- Carries the wearer's left shoe in a walking exoskeleton and ties it to an ankle joint beside the foot.
- Datum: the foot's middle line, level with the ankle axis. Forward is positive; sizes in mm.
- Ankle block: 27 wide with its cheeks, 66 outboard. It stands on the plate, with M6 threads at 70, 52, 34 and -35.
- Heel cup on top: M4 screws at -68 on the middle line, and at -30, 33 to each side.
- Instep strap, 38 wide: M4 screws at 98, 70 to each side.
- A sensor lead is clipped at -48, 66 outboard; the clip's barbed stem is 4.9 and is pressed into a 4.8 hole.
- A rubber tread is glued under the sole.
- Load: 1,000 N on the ball of the foot, at 150, with the ankle against its stop.
- The foot rolls over its toes. Indoor floors; 60 a year.

Thickness here lifts the wearer off the floor, so I use a strong alloy, 7075-T6, at 6.35 mm. Ahead of the ankle block the plate is about 135 mm wide. The load bends it there with 1,000 N x 72 mm, and 72,000 / 907 mm³ = 79 MPa. The sideways offset adds twist, which the alloy has ample strength for.

The sole is 90 mm wide at the heel and 110 mm at the ball. An outrigger on the outer side reaches under the ankle block, and a cross strip carries the instep strap's screws. The last 60 mm bends up by 12°, so the foot can roll off its toes.

The M6 holes are countersunk from below, so no head catches on the floor. The M4 holes are tapped, which saves nuts underneath. The blank is laser-cut and rolled at the toe; then its edges are broken on the mill, and it is drilled, tapped and anodised.

The part in FreeCAD (millimetres):

```python
"""Left footplate.

X is forward, Y up and -Z outboard. The origin is on the plate's upper face, on the foot's middle line, straight across from the ankle axis.
"""

import math
import FreeCAD as App
import Part
from FreeCAD import Vector

CLIP_HOLE = 4.8
WEB_W = 38
SOLE_T = 6.35
ANKLE_FEET = (-70, -52, -34, 35)
HEEL, BALL, TOE, TOE_ANGLE, TOE_R, SOLE_MIDDLE, HEEL_HALF, BALL_HALF = 80, 150, 60, 12, 55, -66, 45, 55
HEEL_SCREWS = [(-30, -33), (-30, 33), (-68, 0)]
INSTEP_X = 98
INSTEP_SCREW = 70
INSOLE_LEAD = (-48, 20)
CLEAR = {3: 3.4, 4: 4.5, 5: 5.5, 6: 6.6, 8: 9}  # ISO 273 medium
UP = Vector(0, 1, 0)


def both(points):
    """The points and their mirror images in the first axis, in order round an outline."""
    return [*points, *[(p[0], -p[1]) for p in reversed(points)]]


def holes(shape, d, at):
    for x, z in at:
        shape = shape.cut(Part.makeCylinder(d / 2, SOLE_T, Vector(x, -SOLE_T, z), UP))
    return shape


def lead_in(shape, d, size, at):
    """A 45 degree chamfer on the lower mouth of holes."""
    for x, z in at:
        shape = shape.cut(Part.makeCone(d / 2 + size, d / 2, size, Vector(x, -SOLE_T, z), UP))
    return shape


def countersunk(shape, d, at):
    """Clearance holes for ISO 10642 screws, with the heads at the lower face."""
    shape = holes(shape, CLEAR[d], at)
    return lead_in(shape, CLEAR[d], (2.25 * d - CLEAR[d]) / 2, at)


def panel(x, z, r):
    """A plate as thick as the sole, with rounded corners."""
    plate = Part.makeBox(abs(x[1] - x[0]), SOLE_T, abs(z[1] - z[0]), Vector(min(x), -SOLE_T, min(z)))
    return plate.makeFillet(r, [e for e in plate.Edges if e.BoundBox.YLength > SOLE_T / 2])


def bend(r, angle):
    """A point on the toe's bend, at radius r."""
    a = math.radians(angle)
    return Vector(BALL + r * math.sin(a), TOE_R - r * math.cos(a), 0)


def toe():
    """The bent-up front of the sole."""
    a = math.radians(TOE_ANGLE)
    flat = Vector(TOE * math.cos(a), TOE * math.sin(a), 0)
    upper = [bend(TOE_R, k * TOE_ANGLE / 2) for k in range(3)]
    lower = [bend(TOE_R + SOLE_T, k * TOE_ANGLE / 2) for k in range(3)]
    section = Part.Wire([
        Part.Arc(*lower).toShape(),
        Part.makeLine(lower[2], lower[2] + flat),
        Part.makeLine(lower[2] + flat, upper[2] + flat),
        Part.makeLine(upper[2] + flat, upper[2]),
        Part.Arc(*reversed(upper)).toShape(),
        Part.makeLine(upper[0], lower[0]),
    ])
    section.translate(Vector(0, 0, -BALL_HALF))
    body = Part.Face(section).extrude(Vector(0, 0, 2 * BALL_HALF))
    tip = [e for e in body.Edges if abs(e.Length - SOLE_T) < 1e-3 and e.CenterOfMass.x > BALL + TOE / 2]
    return body.makeFillet(BALL_HALF - 5, tip)


def sole():
    """The flat of the sole, from the heel to the ball of the foot."""
    corners = both([(HEEL_HALF - HEEL, HEEL_HALF), (0, HEEL_HALF), (76, BALL_HALF), (BALL, BALL_HALF)])
    points = [Vector(x, -SOLE_T, z) for x, z in corners]
    sides = [Part.makeLine(a, b) for a, b in zip(points, points[1:])]
    heel = Part.Arc(points[-1], Vector(-HEEL, -SOLE_T, 0), points[0]).toShape()
    body = Part.Face(Part.Wire(sides + [heel])).extrude(Vector(0, SOLE_T, 0))
    waist = [
        e for e in body.Edges
        if e.BoundBox.YLength > SOLE_T / 2 and min(abs(e.CenterOfMass.x), abs(e.CenterOfMass.x - 76)) < 1e-3
    ]
    return body.makeFillet(60, waist)


INSTEP_SCREWS = [(INSTEP_X, -INSTEP_SCREW), (INSTEP_X, INSTEP_SCREW)]
side = -1
ankle = -side * SOLE_MIDDLE

p = sole().multiFuse([
    toe(),
    panel((INSOLE_LEAD[0] - 8, INSTEP_X), (0, side * (INSTEP_SCREW + 10)), 6),
    panel((INSTEP_X - WEB_W / 2, INSTEP_X + WEB_W / 2), (-INSTEP_SCREW - 10, INSTEP_SCREW + 10), 6),
]).removeSplitter()
p = holes(p, 4, HEEL_SCREWS + INSTEP_SCREWS)
p = holes(p, CLIP_HOLE, [(INSOLE_LEAD[0], ankle)])
p = countersunk(p, 6, [(-y, ankle) for y in ANKLE_FEET])

result = p
Part.show(result)
```
